This cover closes a 176 × 120 mm control box on a gantry head, and it must lift off while the head hangs with only 120 mm between the box's rim and the gantry. Inside, silencers rise to 43 mm above the rim, and a 13 mm regulator knob, 2 mm to the right of the centre as seen from the front and 11 mm towards the front, rises to 62 mm and must be turned with the box shut; the rim has four M5 threads, 12 mm deep, at x = ±81 and y = ±53 mm from the centre. The hall is dry, the cover is handled by fitters, and 50 a year must be made without costly tooling.

The height is boxed in from both sides. The cover must clear 43 mm of silencers, and it must be under 58 mm high to pass between the knob and the gantry. I make it 50 mm with a 3 mm roof. That leaves 4 mm above the silencers and 8 mm over the knob on the way out.

At 50 a year a casting or moulding tool would not pay, so it is milled from 6061 plate as an open tray and anodised. The walls are 4 mm. The inner corners are cut off at an angle and rounded, which suits a large cutter and leaves solid metal for the screws.

The screw heads sit 15 mm deep in 10 mm counterbores. An M5 × 45 screw then passes 35 mm of cover and has 10 mm in the rim's thread. The inner corners are cut off by 16 mm, which leaves a web 2.1 mm thick and 12 mm high between each counterbore and the inside. A cut of 14 mm would leave only 0.66 mm, which is too thin to mill reliably. A 14 mm hole lets the knob through.

CAD program (build123d, mm):

```python
"""Controller cover. Lies on its roof with the front toward -y, so x points to the box's left."""

from build123d import *

EDGE = 0.5  # chamfer on milled edges
CLEAR = {3: 3.4, 4: 4.5, 5: 5.5, 6: 6.6, 8: 9, 10: 10.5}
COUNTERBORE = {5: 10, 6: 11, 8: 15}
BOX_W = 176
BOX_D = 120
BOX_R = 2
COVER_H = 50
BOX_WALL = 4
BOX_CORNER = 16  # leaves a 2.1 mm web beside the counterbores
BOX_INNER_R = 8.5
BOX_SCREW = (81, 53)
COVER_SINK, COVER_ROOF = 15, 3
FINGER_ROWS = (-11, 9)
KNOB_X = 2
KNOB_HOLE = 14
SIDES = (-1, 1)


def corners(x, y):
    return [(i * x, j * y) for j in SIDES for i in SIDES]


def facing(at, way):
    """A place whose z points along way."""
    return Plane(at, z_dir=way).location


def box_room():
    with BuildSketch() as room:
        Rectangle(BOX_W - 2 * BOX_WALL, BOX_D - 2 * BOX_WALL)
        chamfer(room.vertices(), BOX_CORNER)
        fillet(room.vertices(), BOX_INNER_R)
    return room.sketch


def box_half(height, floor):
    """A tray with its floor on z = 0."""
    room = Pos(0, 0, floor) * box_room()
    with BuildPart() as tray:
        with BuildSketch():
            RectangleRounded(BOX_W, BOX_D, BOX_R)
        extrude(amount=height)
        chamfer(tray.edges().group_by(Axis.Z)[0] + tray.edges().group_by(Axis.Z)[-1], EDGE)
        extrude(room, height, dir=(0, 0, 1), mode=Mode.SUBTRACT)
    return tray.part


tray = box_half(COVER_H, COVER_ROOF)
with BuildPart() as cover:
    add(tray)
    with Locations(*[facing((x, y, 0), (0, 0, -1)) for x, y in corners(*BOX_SCREW)]):
        CounterBoreHole(CLEAR[5] / 2, COUNTERBORE[5] / 2, COVER_SINK)
    with Locations((-KNOB_X, FINGER_ROWS[0])):
        Hole(KNOB_HOLE / 2)

result = cover.part
```
